- One of two tubes in a sprung scooter fork. Each guides a sliding rod and hangs in the fork's crown plate.
- Datum: the crown's top face. The steel plate is 5 mm thick, with an 18.1 mm hole.
- Bush inside: 14.9 mm in diameter and 22 mm long, its shoulder 41.5 mm below the datum. Its neck, 12.8 mm across, snaps through and hooks 2.3 mm below the shoulder.
- Rod: 10 mm, with a head 14 mm across and 4 mm high that rests on the bush and rises 13 mm.
- A soft plug closes the top and reaches 1.5 mm below the datum.
- A coil spring of 19.5 mm inside diameter surrounds the part below the crown.
- At full stroke a plastic ring, 14.3 to 18.3 mm across, stops against the lower end, 43.5 mm below the datum.
- Splashed with water and grit; 200,000 a year.

The spring outside and the rod's head inside leave little room for a wall. An outside diameter of 18 mm and a bore of 15 mm give 1.5 mm of steel, 0.75 mm clear of the spring and 0.5 mm round the head.

Such a deep cup with a flange is a natural cold-forming job. C10C wire is extruded backward into a cup, the flange is upset and the floor pierced. This steel also welds well. Turning would cut most of the bar into chips, 200,000 times a year.

The floor is 2 mm thick with a 13 mm hole. It carries the bush's shoulder, lets its hook snap under, and takes the end stop on its lower face.

The 26 mm flange lies on top of the crown and is welded to it. The rod's head thus pulls the flange onto the plate, and the end stop's upward push goes through the welds. Painting follows.

CAD program (FreeCAD, mm):

```python
"""Guide. z = 0 is its lower end and z points up, so the crown's top face, the brief's datum, is at z = 43.5.

CARRIER_TOP and CROWN_Z are heights above the front axle.
"""

import FreeCAD as App
import Part
from FreeCAD import Vector

CARRIER_TOP = 26
STROKE = 13
SPRING_SEAT_H = 4.5
CROWN_Z = 82
CROWN_T = 5
GUIDE_D, GUIDE_BORE, GUIDE_HOLE, GUIDE_FLANGE, GUIDE_T = 18, 15, 13, 26, 2
GUIDE_Z, GUIDE_TOP = CARRIER_TOP + SPRING_SEAT_H + STROKE, CROWN_Z + CROWN_T + GUIDE_T

height = GUIDE_TOP - GUIDE_Z

tube = Part.makeCylinder(GUIDE_D / 2, height - GUIDE_T)
tube = tube.makeFillet(1, [e for e in tube.Edges if e.CenterOfMass.z < 0.1])

flange = Part.makeCylinder(GUIDE_FLANGE / 2, GUIDE_T, Vector(0, 0, height - GUIDE_T))
flange = flange.makeFillet(1.2, [e for e in flange.Edges if e.CenterOfMass.z > height - 0.1])

hole = Part.makeCylinder(GUIDE_HOLE / 2, height)
bore = Part.makeCylinder(GUIDE_BORE / 2, height - GUIDE_T, Vector(0, 0, GUIDE_T))

result = tube.fuse(flange).cut(hole).cut(bore).removeSplitter()
Part.show(result)
```
